Cable bundles in a welding robot must be held near the moving joints, so that the movement never reaches the plugs. We need one small holder that does this in six places per robot, 2,400 a year.

- It sits on a flat seat with one M6 thread; the screw head is 10 mm across.
- In five places the bundle crosses 36 mm above the seat, square to the line from the screw to the holder. In the sixth it runs straight away from the seat, and is tied at the same height.
- Bundles are roughly 10 to 29 mm thick, and are held by ordinary cable ties.
- In some places the bundle lies on the screw's side of the holder, in others on the far side.
- It must stand a 100 N tug on the bundle in any direction.
- Dry inside, some grease.

A tie needs something upright to go round, 36 mm above a single screw. An angle does that with one bend, laser-cut from 4 mm S235.

The leg is 14 mm wide and 44 mm high. For a bundle that crosses the leg, the tie goes through a 6 mm eye at 25 mm and over the top edge. For one that runs along the leg, it goes round the leg in two notches of 2 mm radius at 36 mm, which keep it from sliding. Either way the bundle can lie on either face. Left square from the laser, the edges would cut into the ties and chafe a bundle that moves. Those all round the strip, in the eye and in the notches are therefore rounded to a radius of 0.5 mm before the strip is bent. The outline's corners, at both ends and at the mouths of the notches, have a radius of 1.5 mm, so that the rounding runs on past them.

A 100 N tug square to the leg bends it just above the foot: 100 × 32 / (14 × 4² / 6) = 86 MPa, well below the steel's 235.

The leg's inner face is 10 mm from the screw, and the inside bend radius of 4 mm ends 6 mm from it. The screw head's radius is 5 mm, so it sits flat. The 6.6 mm hole leaves 3.7 mm of foot on each side. Its edge is only 2.7 mm from the start of the bend, which could pull it out of round, so it is drilled after bending and not cut with the outline.

The part in build123d (millimetres):

```python
"""Cable bracket."""

from collections import namedtuple
from math import acos, atan2, cos, degrees, hypot, radians, sin, tan
from build123d import *

Turned = namedtuple("Turned", "outside inside", defaults=[()])
Angle = namedtuple("Angle", "toe back high wide thick")
Cut = namedtuple("Cut", "kind name side at spots d deep frame", defaults=[Location()])


def polar(radius, angle, centre=(0, 0)):
    return centre[0] + radius * cos(radians(angle)), centre[1] + radius * sin(radians(angle))


def grid(us, vs):
    return [(u, v) for u in us for v in vs]


def both(size):
    return -size, size


def drilled(name, side, at, spots, d, deep, frame=Location()):
    return Cut("drill", name, side, at, spots, d, deep, frame)


RIM_CUTTER = 20
PITCH = {3: 0.5, 4: 0.7, 5: 0.8, 6: 1, 8: 1.25, 10: 1.5, 12: 1.5, 16: 2}
CLEAR = {3: 3.4, 4: 4.5, 5: 5.5, 6: 6.6, 8: 9, 10: 11, 16: 18}
DRILL_POINT, LEAD_IN = 140, 0.5
CENTRE = [(0, 0)]
CABLE_BRACKET, TIE_HEIGHT, TIE_NOTCH, TIE_EYE = Angle(-8, 14, 44, 14, 4), 36, 2, (25, 6)
CABLE_BRACKET_CUTS = [drilled("screw", "-z", 0, CENTRE, CLEAR[6], CABLE_BRACKET.thick + 1)]
BRACKET_CORNER, BRACKET_EDGE = 1.5, 0.5  # radii of the outline's corners, and of the edges that ties and bundle touch


def point(axis, u, v, h):
    """The point h along an axis; u and v are the other two coordinates in alphabetical order."""
    return Vector({"x": (h, u, v), "y": (u, h, v), "z": (u, v, h)}[axis[-1]])


def way(side):
    return point(side, 0, 0, -1 if side[0] == "-" else 1)


def place(side, h, spot=(0, 0)):
    """A place whose z looks toward that side."""
    return Plane(point(side, *spot, h), point(side, 1, 0, 0), way(side)).location


def arcs(circles, inset=0):
    """Start, middle, end and centre of each arc of a line drawn taut round circles (u, v, radius), anticlockwise."""
    normals = []
    for (u0, v0, r0), (u1, v1, r1) in zip(circles, circles[1:] + circles[:1]):
        normals.append(degrees(atan2(v1 - v0, u1 - u0) - acos((r0 - r1) / hypot(u1 - u0, v1 - v0))))
    found = []
    for k, (u, v, r) in enumerate(circles):
        start, sweep = normals[k - 1], (normals[k] - normals[k - 1]) % 360
        radius = max(r - inset, 1)
        centre = polar((r - inset - radius) / cos(radians(min(sweep, 170) / 2)), start + sweep / 2, (u, v))
        found.append([*(polar(radius, start + sweep * part, centre) for part in (0, 0.5, 1)), centre])
    return found


def outline(axis, h, circles, inset=0):
    """The sketch that such a line encloses, across an axis at h."""
    if len(circles) == 1:
        u, v, r = circles[0]
        return Face(Wire.make_circle(r - inset, Plane(place(axis[-1], h, (u, v)))))
    bows = [[point(axis, *p, h) for p in bow[:3]] for bow in arcs(circles, inset)]
    return Face(Wire([edge for bow, after in zip(bows, bows[1:] + bows[:1]) for edge in (Edge.make_three_point_arc(*bow), Edge.make_line(bow[2], after[0]))]))


def turned(shape):
    """A body of revolution about z from its outer and inner outline."""
    inside = shape.inside or [(0, shape.outside[0][1]), (0, shape.outside[-1][1])]
    with BuildPart() as body:
        with BuildSketch(Plane.XZ):
            Polygon(*((d / 2, z) for d, z in [*shape.outside, *reversed(inside)]), align=None)
        revolve(axis=Axis.Z)
    return body.part


def tube(bore, outside, start, end):
    return turned(Turned([(outside, start), (outside, end)], [(bore, start), (bore, end)]))


def drill_size(cut):
    """Diameter and full depth of the drill that opens a hole."""
    if cut.kind == "tap":
        return round(cut.d - PITCH[cut.d], 2), cut.deep + 2.5 * PITCH[cut.d]
    if cut.kind == "ream":
        return round(cut.d - 0.2, 2), cut.deep + 1
    return CLEAR[cut.d] if cut.kind == "sink" else cut.d, cut.deep


def hollow_of(cut):
    """What one cut takes away."""
    if cut.kind == "face":
        return [cut.frame * Solid.extrude(outline(cut.side, cut.at, cut.spots), way(cut.side) * cut.deep)]
    if cut.kind == "rim":
        return [place(cut.side, cut.at, spot) * tube(cut.d, cut.d + 2 * RIM_CUTTER, 0, cut.deep) for spot in cut.spots]
    if cut.kind == "spot":
        profile = [(cut.d, 0), (cut.d, cut.deep)]
    elif cut.kind == "back":
        profile = [(cut.d, -cut.deep), (cut.d, 0)]
    elif cut.kind == "seat":
        profile = [(cut.d, 0), (cut.d, cut.deep - LEAD_IN), (cut.d + 2 * LEAD_IN, cut.deep)]
    else:
        d, deep = drill_size(cut)
        profile = [(0, -deep - d / 2 / tan(radians(DRILL_POINT / 2))), (d, -deep)]
        if cut.kind == "sink":
            head = 2.24 * cut.d
            profile += [(d, (d - head) / 2), (head, 0)]
        else:
            profile += [(d, -cut.deep), (cut.d, -cut.deep)] * (d != cut.d) + [(cut.d, 0)]
    corners = [(0, profile[0][1])] * bool(profile[0][0]) + profile + [(0, profile[-1][1])]
    hole = Solid.revolve(Face(Wire.make_polygon([(d / 2, 0, z) for d, z in corners])), 360, Axis.Z)
    return [cut.frame * place(cut.side, cut.at, spot) * hole for spot in cut.spots]


def machine(cuts):
    """Takes a table of faces, seats and holes out of the part being built."""
    for kinds in (("face", "seat", "spot"), ("rim", "back"), ("drill", "ream", "tap", "sink")):
        if hollows := [hollow for cut in cuts if cut.kind in kinds for hollow in hollow_of(cut)]:
            add(hollows, mode=Mode.SUBTRACT)


def bent_angle(size):
    """A strip with one bend: its foot lies on z = 0 and its leg rises at x = back."""
    with BuildPart() as angle:
        with BuildSketch(Plane.XZ) as side:
            inner = size.back - size.thick
            Polygon((size.toe, 0), (size.back, 0), (size.back, size.high), (inner, size.high), (inner, size.thick), (size.toe, size.thick), align=None)
            fillet(side.vertices().sort_by_distance((size.back, 0))[0], 2 * size.thick)
            fillet(side.vertices().sort_by_distance((inner, size.thick))[0], size.thick)
        extrude(amount=size.wide / 2, both=True)
    return angle.part


with BuildPart() as bracket:
    add(bent_angle(CABLE_BRACKET))
    machine(CABLE_BRACKET_CUTS)
    with BuildSketch(Plane.YZ):
        with Locations(*grid(both(CABLE_BRACKET.wide / 2), [TIE_HEIGHT])):
            Circle(TIE_NOTCH)
        with Locations((0, TIE_EYE[0])):
            Circle(TIE_EYE[1] / 2)
    extrude(amount=CABLE_BRACKET.back, mode=Mode.SUBTRACT)
    fillet([e for e in bracket.edges() if abs(e.length - CABLE_BRACKET.thick) < 1e-4 and abs((e @ 0.5).Y) > CABLE_BRACKET.wide / 2 - 1], BRACKET_CORNER)
    # the edges of the leg's two faces; from there the rounding runs on along the bend and round the foot
    fillet([e for e in bracket.edges() if (e @ 0.5).Z > 3 * CABLE_BRACKET.thick and abs((e @ 0).X - (e @ 0.5).X) < 1e-4], BRACKET_EDGE)

result = bracket.part
```
